A parking brake holds the elbow of a hand-guided arm. This part is the disc that its caliper grips. It hangs under the fixed bearing housing, while the caliper swings round with the forearm. Positions are from the elbow's axis.

- Pads: 18 across, at radius 80, pressed with 1,100 N from both sides. Needed: 70 N m.
- Only one pad moves, so the disc must float axially by 1 mm.
- Housing: three shoulder screws, 5 across and 6 long under the head, at radius 52.5 and 70, 180 and 290 degrees.
- Also on its face: four screw heads, 14 across, at (±40, ±40), and a 14 mm stop pin at (52.5, 0).
- A turning shaft, 60 across, passes through the centre.
- The caliper's back is at radius 94.

60 a year.

Two pads at a friction of 0.4 give 2 x 1,100 x 0.4 x 0.08 = 70 N m, so the track must be centred on radius 80. A diameter of 180 covers the pads, which reach 89, and clears the caliper's back by 4.

The disc is 5 mm thick on shoulders 6 long, which gives the 1 mm of float. Its screw holes are 5.3 so that it slides freely. If one screw took the whole torque, it would press on the hole with 1,330 N, or 53 MPa.

Everything else is clearance. The bore is 66 round the shaft, the holes round the screw heads are 16, and the stop pin's is 14.6. The screw-head holes end at radius 65, inside the pad's track at 71. A ring of 48 holes, 5 across, runs round at radius 80.

All of this is flat work: laser-cut S235, zinc-plated. The zinc is then ground off both faces from radius 70 outward, before the disc is fitted. Plated all over, the disc couldn't be counted on for its 70 N m: the friction of 0.4 is for bare steel, the sum leaves nothing to spare, and a parking brake hardly rubs its own track clean. The bare track may rust a little, but it must never be oiled.

The model, in CadQuery:

```python
"""Elbow disc."""

from math import cos, radians, sin
import cadquery as cq

BUTTON_HEAD = {4: (7.6, 2.2, 2.5), 5: (9.5, 2.75, 3), 6: (10.5, 3.3, 4), 8: (14, 4.4, 5), 10: (17.5, 5.5, 6)}  # ISO 7380: diameter, height, key
DISC_SCREW = (5, 6, 4, 8)
DISC_T, DISC_HOLE, HOLE_INSET = 5, 5, 10
DISC_PLAY = 0.3
ELBOW_SEAL = (60, 80, 8)
ELBOW_DISC = 180
ELBOW_SCREW = 40
ELBOW_RING, ELBOW_DISC_SCREWS = 52.5, (70, 180, 290)  # radius of the stop pin and the disc's screws, and their angles
STOP_PIN = (14, 22)


def polar(r, angle):
    return r * cos(radians(angle)), r * sin(radians(angle))


def brake_disc(d, bore, screws):
    return (
        cq.Workplane("XY")
        .circle(d / 2)
        .circle(bore / 2)
        .extrude(DISC_T)
        .faces(">Z")
        .workplane(origin=(0, 0, DISC_T))
        .pushPoints(screws)
        .hole(DISC_SCREW[0] + DISC_PLAY)
        .polarArray(d / 2 - HOLE_INSET, 0, 360, 16 * (d // 56))
        .hole(DISC_HOLE)
    )


ELBOW_DISC_HOLES = [polar(ELBOW_RING, angle) for angle in ELBOW_DISC_SCREWS]

# zinc-plated, then ground bare on both faces from radius 70 outward
result = (
    brake_disc(ELBOW_DISC, ELBOW_SEAL[0] + 6, ELBOW_DISC_HOLES)
    .faces(">Z")
    .workplane(origin=(0, 0, DISC_T))
    .rarray(2 * ELBOW_SCREW, 2 * ELBOW_SCREW, 2, 2)
    .hole(BUTTON_HEAD[8][0] + 2)  # round the heads of the housing's screws
    .pushPoints([(ELBOW_RING, 0)])
    .hole(STOP_PIN[0] + 0.6)
)
```
